- Carries the heat of six power transistors into the cast aluminium case of a battery charger, and insulates them from it.
- Datum: the middle of a flat ledge in the case, 116.5 by 28.5 mm.
- The transistors lie side by side, each 15.8 mm wide, from y = -11 to 9.6 mm. Their metal backs are live, at different voltages below 20 V.
- An M3 screw holds each one, through a hole that the transistor's moulding insulates from its live back, at x = ±9.25, ±27.75 and ±46.25 mm, y = 4 mm.
- Heat: 17 W in all, 5 W from the hottest.
- The ledge is cast and not machined.
- 4,000 a year, fitted by hand.

The cast ledge is slightly uneven, so the layer must be soft as well as insulating. Filled silicone sheet of 3 W/mK does both. It is 0.5 mm thick, and the screws squeeze it to about 0.43 mm. Under the hottest transistor it then costs only some 4 K: 5 W through the bare metal of its back, about 175 mm² of the 325 mm² that the transistor covers.

One pad serves all six transistors, which saves placing six small ones by hand. It measures 116 by 28 mm, just inside the ledge, and reaches at least 3 mm past every live back.

Six 3.2 mm holes let the screws through. They lie 4 mm off the centre line, so a pad turned the wrong way round shows at once. The shape is cut on a steel-rule die, and its adhesive holds it while the transistors are lowered on.

The part in CadQuery (millimetres):

```python
"""Heat pad."""

import cadquery as cq

BOARD_Y = 27
BRIDGE_PITCH = 37
BRIDGE_ROW_Y = -7
BRIDGE_REACH = 21
PHASE_X = [k * BRIDGE_PITCH for k in (-1, 0, 1)]
RECTIFIER_X, BRAKE_X = ([x + side * BRIDGE_PITCH / 4 for x in PHASE_X] for side in (-1, 1))
BRIDGE_Y = BOARD_Y + BRIDGE_ROW_Y + BRIDGE_REACH
HEAT_PAD_W, HEAT_PAD_L, HEAT_PAD_T, HEAT_PAD_Y = 116, 28, 0.5, BRIDGE_Y - 4
BOARD_THREAD = 3
CLEAR = {3: 3.2, 4: 4.5, 5: 5.5, 6: 6.6}  # clearance holes, ISO 273


def bridge_screw_places():
    return [(x, BRIDGE_Y) for x in sorted(RECTIFIER_X + BRAKE_X)]


result = (
    cq.Workplane("XY")
    .box(HEAT_PAD_W, HEAT_PAD_L, HEAT_PAD_T, centered=(True, True, False))
    .edges("|Z")
    .fillet(2)
    .faces(">Z")
    .workplane(origin=(0, -HEAT_PAD_Y, 0))
    .pushPoints(bridge_screw_places())
    .hole(CLEAR[BOARD_THREAD])
)
```
